A start key in the domed cover of a window cleaning robot has to work a tactile switch on a circuit board below it, without rocking and without passing a thumb's 50 N to the switch. Taking the board's top as zero, the cover's outside is 13.4 mm up at the key's centre and slopes by 12 degrees, on a dome of 325 mm radius down the slope and 230 mm across it; the cover is 2.5 mm thick with a 20.4 mm square opening of 5.7 mm corner radius, while the switch is 6 mm square and 5 mm high, with a 3.5 mm button that travels 1.3 mm and makes at 1.0 mm. The board is 1.6 mm thick and has two 2.2 mm holes, 5.2 mm to either side of the switch's centre in a line across the slope; 30,000 keys are needed a year, for use with wet hands.

The key has to guide itself, stop itself and stay captive, which one ABS moulding can do.

- The cap is 20 mm square, so it clears the opening by 0.2 mm all round. It follows the cover's slope, stands 0.4 mm proud and is dished by 0.7 mm, so that a wet thumb finds it.
- A flange 1.5 mm wide catches under the cover.
- A central ram holds the switch in by 0.2 mm at rest, which takes up the rattle.
- Two posts end 0.95 mm above the board. They stop the switch at 1.15 mm, 0.15 mm past its make and 0.15 mm short of its end. Posts that end 1.1 mm above the board would stop the key just as the switch reaches its full 1.3 mm, which leaves nothing for tolerances: if the posts come out a little short or the switch a little tall, the switch bottoms first and takes the thumb's 50 N. The posts bear 50 N on about 7.7 mm², or 6.5 MPa.
- From each post a 2 mm pin runs on through the board's hole with 0.1 mm of play a side, so a push on a corner can hardly tilt the key.

The model, in CadQuery:

```python
"""Key. The board's top, the brief's zero, lies at z = 59.6 here, and the key's centre at x = 67, y = 0; the cover falls toward +x."""

import math
import cadquery as cq

DRAFT = 0.75  # on hidden moulded faces
HEIGHT = 80
WALL = 2.5
CROWN_ALONG, CROWN_ACROSS = 325, 230  # radii of the cover's dome
KEY_X = 67
KEY_W = 20
KEY_R = 5.5
KEY_PROUD = 0.4
KEY_DISH = 0.7
KEY_FLANGE, KEY_FLANGE_T = 1.5, 1.2
SWITCH_TRAVEL, KEY_PRELOAD = 1.3, 0.2  # at rest the key holds the switch in by the preload
SWITCH_SPARE = 0.15  # the posts stop the key this far short of the switch's end
KEY_TRAVEL = SWITCH_TRAVEL - KEY_PRELOAD - SWITCH_SPARE
KEY_POSTS, KEY_POST_D, KEY_PIN_D = [(KEY_X, -5.2), (KEY_X, 5.2)], 3.2, 2  # stop on the key board; their pins run in it, so that the key cannot rock
BOARD_T = 1.6
KEY_BOARD_Z = 58
SWITCH_H = 5
SWITCH_BUTTON = 3.5


def posts(places, d, z0, z1, draft=DRAFT):
    """Round posts, d across at z0, that narrow on the way down to z1."""
    return (
        cq.Workplane("YX", origin=(0, 0, z0))
        .pushPoints([(y, x) for x, y in places])
        .circle(d / 2)
        .extrude(z0 - z1, taper=draft)
    )


def squarish(width, radius):
    return cq.Sketch().rect(width, width).vertices().fillet(radius)


def crown(x):
    """Height of the cover's outside on its centre line."""
    return HEIGHT - CROWN_ALONG + math.sqrt(CROWN_ALONG**2 - x * x)


def dome(depth=0):
    """All that lies deeper than this under the cover's outside."""
    axis_z, half_width, sweep = HEIGHT - CROWN_ALONG, 100, 80
    top, radius = HEIGHT - depth, CROWN_ACROSS - depth
    edge = top - radius + math.sqrt(radius**2 - half_width**2)
    return (
        cq.Workplane("YZ")
        .moveTo(-half_width, edge)
        .threePointArc((0, top), (half_width, edge))
        .lineTo(half_width, -HEIGHT)
        .lineTo(-half_width, -HEIGHT)
        .close()
        .revolve(sweep, (0, axis_z), (1, axis_z))
        .rotate((0, 0, axis_z), (0, 1, axis_z), -sweep / 2)
    )


board_top, roof = KEY_BOARD_Z + BOARD_T, crown(KEY_X) - WALL + 0.8
dish = (KEY_W / 2 - 1.5) ** 2 / (2 * KEY_DISH)
tilt = math.asin(KEY_X / CROWN_ALONG)
dish_up = dish + KEY_PROUD - KEY_DISH  # from the cover's outside to the dish's centre
dish_centre = (KEY_X + dish_up * math.sin(tilt), 0, crown(KEY_X) + dish_up * math.cos(tilt))

base = cq.Workplane("XY", origin=(KEY_X, 0, KEY_BOARD_Z))
flange = (  # catches under the cover
    base.placeSketch(squarish(KEY_W + 2 * KEY_FLANGE, KEY_R + KEY_FLANGE))
    .extrude(HEIGHT - KEY_BOARD_Z)
    .intersect(dome(WALL))
)
key = (
    base.placeSketch(squarish(KEY_W + 0.3, KEY_R + 0.15))
    .extrude(HEIGHT - KEY_BOARD_Z, taper=0.6)
    .intersect(dome(-KEY_PROUD))
    .faces(">Z")
    .edges()
    .fillet(0.8)
    .cut(cq.Workplane("XZ", origin=dish_centre).sphere(dish))
    .union(flange)
    .cut(dome(WALL + KEY_FLANGE_T))
    .union(posts([(KEY_X, 0)], SWITCH_BUTTON, roof, board_top + SWITCH_H - KEY_PRELOAD))  # presses the switch
    .union(posts(KEY_POSTS, KEY_POST_D + 0.2, roof, board_top + KEY_TRAVEL))
    .union(posts(KEY_POSTS, KEY_PIN_D, board_top + KEY_TRAVEL, KEY_BOARD_Z, 0))
    .union(posts(KEY_POSTS, KEY_PIN_D, KEY_BOARD_Z, KEY_BOARD_Z - 0.8, 30))
)

result = key
```
